This screw raises the wafer in a mask aligner by 1 µm per motor step: 200 steps a turn, geared 5:1. It must hold its height without power.

Zero is the top of the upper bearings; up is positive.
- Ball bearings 8 x 16 x 5 sit in pairs from -38 to -28 mm and from -10 to 0. Their inner rings are 10.6 mm across at the outside. A preload nut M8 x 1, 4 mm high, goes below the lower pair.
- A gear with a 10 mm bore, 13 mm long, stands with its underside at 2 mm. Its M3 set screw is at 11.5 mm.
- A bronze nut M10 x 1, 22 mm long, begins at 16 mm and rises 28.5 mm.
- With the nut down, a ceiling lies at 59 mm; both may sink 1 mm more.

The gear and the bronze nut are fitted from above. The lift may press down with 800 N. We build 120 a year, for clean-room use with grease.

One turned shaft of C45 steel carries bearings, gear and thread on a common axis. Blackening protects it and hardly changes its fits.

- **Thread:** 1 mm pitch gives 1 / (5 × 200) = 1 µm a step. Its slope is 1 / (π × 9.35) = 0.034, well below the friction of greased steel on bronze, about 0.1, so the load cannot turn it.
- **Length:** the screw ends at 57 mm. The ceiling arrives at 58 mm when it sinks its 1 mm, so a gap of 1 mm remains. A screw that ended at 58 mm would leave no gap, and one slightly too long would stop the lift early. With the nut fully up, 57 - 44.5 = 12.5 mm of thread is still engaged.
- **Collar:** its first step, 10.4 mm across, touches only the bearing's inner ring. It carries 800 / (π/4 × (10.4² - 8²)) = 23 N/mm². A second step of 14 mm supports the gear.
- **Gear seat:** 9.98 mm, with a flat for the set screw. The M10 thread above is no larger than the gear's bore, so the gear slips over it.
- **Lower end:** an 8 mm journal and 6 mm of M8 x 1 clamp the bearings.

The part in CadQuery (millimetres):

```python
"""Feed screw."""

import cadquery as cq

BASE_Z = 665
PAD_H = 11
PAD_Z = BASE_Z + PAD_H
WAY_H = 8.5
PLATE_T = 10
X_TABLE_Z = PAD_Z + WAY_H
Y_TABLE_Z = X_TABLE_Z + PLATE_T + WAY_H
RING_Z, RING_H = Y_TABLE_Z + PLATE_T, 15
HOUSING_Z, HOUSING_H, HOUSING_SPIGOT = RING_Z + RING_H, 26, 12
HOUSING_TOP = HOUSING_Z + HOUSING_H
BLOCK_Z = 774
BLOCK_H = 38
SOCKET_Z = BLOCK_Z + BLOCK_H
TIP_GAP = 1  # between the screw's end and the ceiling at its lowest


def shaft(start, *steps, lead=0.5):
    """Diameters (d, up to z) along z, with a chamfer at both ends."""
    profile, z = [], start
    for d, end in steps:
        profile += [(d / 2, z), (d / 2, end)]
        z = end
    first, last = profile[0][0], profile[-1][0]
    points = [(0, start), (first - lead, start), (first, start + lead), *profile[1:-1], (last, z - lead), (last - lead, z), (0, z)]
    return cq.Workplane("XZ").polyline(points).close().revolve(360, (0, 0), (0, 1))


def make_feed_screw():
    """M8 x 1 for the preload nut, the journal, the collar at z = 0, the gear's seat, and M10 x 1."""
    screw = shaft(-HOUSING_H - HOUSING_SPIGOT - 6, (8, 0), (10.4, 1), (14, 2), (9.98, 15), (10, SOCKET_Z - HOUSING_TOP - TIP_GAP))
    flat = cq.Workplane("XY", origin=(4.5, 0, 8.5)).box(1.5, 10, 6, centered=(False, True, False))
    return screw.cut(flat)


result = make_feed_screw()
```
